At the nose of a camera drone two round posts, 6 mm in diameter and 30 mm high, stand between two decks, 14 mm either side of the centreline. From the point midway between them on the lower deck, a camera must pivot 15 mm ahead and 19.85 mm up. Its body is 19 mm square, reaches 8 mm behind the pivot and has an M2 thread in each side on the pivot's axis; a lead leaves its back. The pilot sets the tilt by hand, from level to 35 degrees up, and it must stay there in flight and stop at both ends. The camera weighs 9 g, and crashes are part of its life. With the upper deck off, the mount should go on and come off the posts without tools; 15,000 are needed a year.

A soft part can grip the posts, hold the tilt by friction and give in a crash, so I mould it in TPU. Two sleeves, 24.5 mm high and bored 5.8 mm, stretch about 3 percent over the posts.

From them two cheeks run forward, 2.5 mm thick and 19 mm apart at the pivot. M2 screws through 2.2 mm holes draw them onto the camera. A rib on each cheek meets the camera's back: its front face stops the camera at level, its sloping top at 35 degrees.

A 12 mm high bridge behind the posts and a 7 x 3.5 mm chin bar in front tie the cheeks together. The lead passes over the bridge, and the bar lies 2 mm below the level camera.

The walls have 1 degree of draft. Pins from both mould halves meet inside each sleeve, and a slide on each side forms the pivot hole.

The part in FreeCAD (millimetres):

```python
"""Camera mount. About the middle between the front posts, on the deck."""

import math
import FreeCAD as App
import Part
from FreeCAD import Vector

HEAD_H = 1.65  # the M3 button heads that the frame lies on
CLAMP_T = 3
ARM_T = 6
DECK_T = 3
ARM_Z = HEAD_H + CLAMP_T
ARM_TOP = ARM_Z + ARM_T
DECK_TOP = ARM_TOP + DECK_T
FRONT_POST_X = 78
END_POST_Y = 14
LEAD_IN = 0.3
CAMERA_X = 93
CAMERA_Z = 33.5
CAMERA_MOST = 35
CAMERA_W = 19
CAMERA_BACK = 8
PIVOT_HOLE = 2.2
DRAFT, SLEEVE_D, SLEEVE_BORE = 1, 9.5, 5.8  # the mount is moulded in soft polyurethane, and its sleeves stretch over the posts
CREASE_R = 0.005  # at the foot of the creases between cheek and sleeve, which widen with the draft
CHEEK_T, CHEEK_H, CHEEK_END, CHIN_Z, CHIN_L, CHIN_H, CHIN_STEP = 2.5, 24.5, 103, 18.5, 7, 3.5, 2
BRIDGE_X, BRIDGE_T, BRIDGE_H = -8.5, 2.5, 12  # from the front posts
STOP_T, STOP_Y = 4, 5.5  # the camera's back meets a rib on each cheek at both ends of its tilt


def line(a, b):
    return Part.LineSegment(a, b).toShape()


def arc(a, middle, b):
    return Part.Arc(a, middle, b).toShape()


def outline(corners):
    """The edges of a flat shape through corners (x, y, radius), anticlockwise."""
    points = [Vector(x, y, 0) for x, y, _ in corners]
    bends = []
    for i, (x, y, radius) in enumerate(corners):
        p = points[i]
        if not radius:
            bends.append((p, None, p))
            continue
        u = (points[i - 1] - p).normalize()
        v = (points[(i + 1) % len(points)] - p).normalize()
        half = u.getAngle(v) / 2
        trim = radius / math.tan(half)
        middle = p + (u + v).normalize() * (radius / math.sin(half) - radius)
        bends.append((p + u * trim, middle, p + v * trim))
    edges = []
    for i, (first, middle, last) in enumerate(bends):
        if middle is not None:
            edges.append(arc(first, middle, last))
        edges.append(line(last, bends[(i + 1) % len(bends)][0]))
    return edges


def both_sides(half):
    """The corners of the left half, nose to tail, and their mirror image."""
    return half + [(x, -y, radius) for x, y, radius in reversed(half)]


def drafted(plan, height):
    """A moulded wall on the plan's edges, which narrows as it rises."""
    inset = height * math.tan(math.radians(DRAFT))

    def raised(point, before, after):
        n1, n2 = Vector(-before.y, before.x, 0), Vector(-after.y, after.x, 0)
        return point + (n1 + n2) * (inset / (1 + n1.dot(n2))) + Vector(0, 0, height)

    starts = []
    for i, edge in enumerate(plan):
        previous = plan[i - 1]
        t = edge.FirstParameter
        starts.append(raised(edge.valueAt(t), previous.tangentAt(previous.LastParameter), edge.tangentAt(t)))
    top = []
    for i, edge in enumerate(plan):
        first, last = starts[i], starts[(i + 1) % len(starts)]
        if isinstance(edge.Curve, Part.Line):
            top.append(line(first, last))
        else:
            t = (edge.FirstParameter + edge.LastParameter) / 2
            tangent = edge.tangentAt(t)
            top.append(arc(first, raised(edge.valueAt(t), tangent, tangent), last))
    return Part.makeLoft([Part.Wire(plan), Part.Wire(top)], True, True)


def crease(edge, way):
    """Where a straight edge leaves (way 1) or enters (way -1) the sleeve: points on the edge, between, and on the sleeve."""
    centre, r = Vector(0, END_POST_Y, 0), SLEEVE_D / 2
    along = edge.tangentAt(edge.FirstParameter)
    out = Vector(along.y, -along.x, 0)
    start = edge.valueAt(edge.FirstParameter) + out * CREASE_R
    offset = start - centre
    b = offset.dot(along)
    c = start + along * (-b + way * math.sqrt(b * b - offset.dot(offset) + (r + CREASE_R) ** 2))
    inward = (centre - c).normalize()
    return c - out * CREASE_R, c + (inward - out).normalize() * CREASE_R, c + inward * CREASE_R


def sleeve_bore(height):
    """For a post, with a lead-in at each end."""
    r, mouth = SLEEVE_BORE / 2, SLEEVE_BORE / 2 + LEAD_IN
    points = [(0, 0), (mouth, 0), (r, LEAD_IN), (r, height - LEAD_IN), (mouth, height), (0, height), (0, 0)]
    profile = Part.Face(Part.makePolygon([Vector(x, 0, z) for x, z in points]))
    return profile.revolve(Vector(0, 0, 0), Vector(0, 0, 1), 360)


PIVOT = (CAMERA_X - FRONT_POST_X, CAMERA_Z - DECK_TOP)
CHEEK_FOOT = [(SLEEVE_D / 2, 0), (CHEEK_END - FRONT_POST_X - CHIN_L, CHIN_Z + CHIN_STEP - DECK_TOP)]  # the cheeks' lower edge rises from the sleeves to the chin

lean, end, chin = PIVOT[1] * math.tan(math.radians(DRAFT)), CHEEK_END - FRONT_POST_X, CHIN_Z - DECK_TOP
inner, outer, back = CAMERA_W / 2 - lean, CAMERA_W / 2 + CHEEK_T + lean, BRIDGE_X + BRIDGE_T
cheek = outline([(0, inner + 2, 0), (3, inner, 3), (end + 1, inner, 0), (end + 1, outer, 0), (6, outer, 2), (2, END_POST_Y + 2.5, 0), (0, END_POST_Y + 2.5, 0)])
bridge = outline(both_sides([(back, inner + 0.5, 1), (-1.5, END_POST_Y - 0.5, 0), (-3, END_POST_Y + 1.5, 0), (BRIDGE_X, inner + 2, 3)]))
side = outline([(BRIDGE_X - 1, 0, 0), *[(x, z, 0) for x, z in CHEEK_FOOT], (end - CHIN_L, chin, 0), (end, chin, CHIN_STEP), (end - lean, CHEEK_H, 3), (BRIDGE_X - 1, CHEEK_H, 0)])

# the cheek's outer face, round the sleeve, and back along its inner face
leave, enter = crease(cheek[0], 1), crease(cheek[6], -1)
plan = [
    *cheek[3:6],
    line(cheek[5].valueAt(cheek[5].LastParameter), enter[0]),
    arc(*enter),
    arc(enter[2], Vector(-SLEEVE_D / 2, END_POST_Y, 0), leave[2]),
    arc(leave[2], leave[1], leave[0]),
    line(leave[0], cheek[1].valueAt(cheek[1].FirstParameter)),
    *cheek[1:3],
]
level = PIVOT[0] - CAMERA_BACK + lean / 2
rib = outline([(level - STOP_T, STOP_Y, 1), (level, STOP_Y, 0.5), (level, inner + 1, 0), (level - STOP_T, inner + 1, 0)])
steepest = Part.makeBox(60, 60, 60, Vector(-30, -30, -CAMERA_BACK))  # the camera's room at its steepest tilt
steepest = steepest.rotated(Vector(0, 0, 0), Vector(0, 1, 0), 90 - CAMERA_MOST).translated(Vector(PIVOT[0], 0, PIVOT[1]))
wall, low_wall, stop, bore = drafted(plan, CHEEK_H), drafted(bridge, BRIDGE_H), drafted(rib, PIVOT[1] + 1.5), sleeve_bore(CHEEK_H)

half = wall.fuse(stop.cut(steepest))
chin_w = CAMERA_W + CHEEK_T
chin_bar = Part.makeBox(CHIN_L, chin_w, CHIN_H, Vector(end - CHIN_L, -chin_w / 2, chin))
mount = half.multiFuse([half.mirror(Vector(0, 0, 0), Vector(0, 1, 0)), low_wall, chin_bar]).removeSplitter()

side_face = Part.Face(Part.Wire(side)).rotated(Vector(0, 0, 0), Vector(1, 0, 0), 90)
side_face.translate(Vector(0, -2 * END_POST_Y, 0))
mount = mount.common(side_face.extrude(Vector(0, 4 * END_POST_Y, 0)))

for y in (-END_POST_Y, END_POST_Y):
    mount = mount.cut(bore.translated(Vector(0, y, 0)))
mount = mount.cut(Part.makeCylinder(PIVOT_HOLE / 2, 4 * END_POST_Y, Vector(PIVOT[0], -2 * END_POST_Y, PIVOT[1]), Vector(0, 1, 0)))

result = mount.removeSplitter()
Part.show(result)
```
